- Lines the return bore of a ball guide and gives each passing ball a film of oil, so that regreasing is needed once a year at most.
- Bore: 9.1 mm, through a steel body 80.6 mm long.
- From each end of the bore a spigot reaches in 2.5 mm. Its ball passage is 6.8 mm and flares by 0.25 mm a side at the mouth.
- Balls: 6.35 mm, pushing one another along in either direction at up to 1 m/s, without load.
- 0 to 70 °C.
- 40,000 a year. Stock tube may be bought in any common state.

The part has to guide balls and store oil at once. Porous UHMW polyethylene does both: it slides well, and its pores make up about 30 % of the volume. I buy it as tube already filled with oil, saw it, then face and flare the ends dry so the oil stays in.

The outside is 9.0 mm, which slides into the bore. The inside is 6.8 mm, flush with the spigots and 0.45 mm wider than the ball. That leaves a 1.1 mm wall and 27.3 mm² x 75.3 mm x 0.3 = 0.6 ml of oil.

Both ends flare by 0.25 mm over 1 mm, so balls cross the joints without catching, either way.

The length of 75.3 mm leaves 0.3 mm between the spigots. Polyethylene grows enough to fill that some 20 to 25 °C above fitting temperature; hotter than that, the sleeve is squeezed, which has to be tested.

The model, in CadQuery:

```python
"""Oil sleeve."""

import cadquery as cq

PASSAGE_D = 6.8
LEAD_IN, LEAD_L = 0.25, 1  # flare on both sides of each joint between spigot and sleeve
BODY_L = 80.6
SPIGOT_H = 2.5
SLEEVE_D, SLEEVE_L = 9, BODY_L - 2 * SPIGOT_H - 0.3  # with room to grow between the spigots


def lead_in():
    """The flare of a passage that opens downward at z = 0."""
    return cq.Workplane(
        obj=cq.Solid.makeCone(PASSAGE_D / 2 + LEAD_IN, PASSAGE_D / 2 - LEAD_IN, 2 * LEAD_L)
    )


flare = lead_in().translate((0, 0, -SLEEVE_L / 2))

sleeve = (
    cq.Workplane("XY")
    .cylinder(SLEEVE_L, SLEEVE_D / 2)
    .faces(">Z")
    .workplane()
    .hole(PASSAGE_D)
    .cut(flare)
    .cut(flare.mirror("XY"))
)

result = sleeve
```
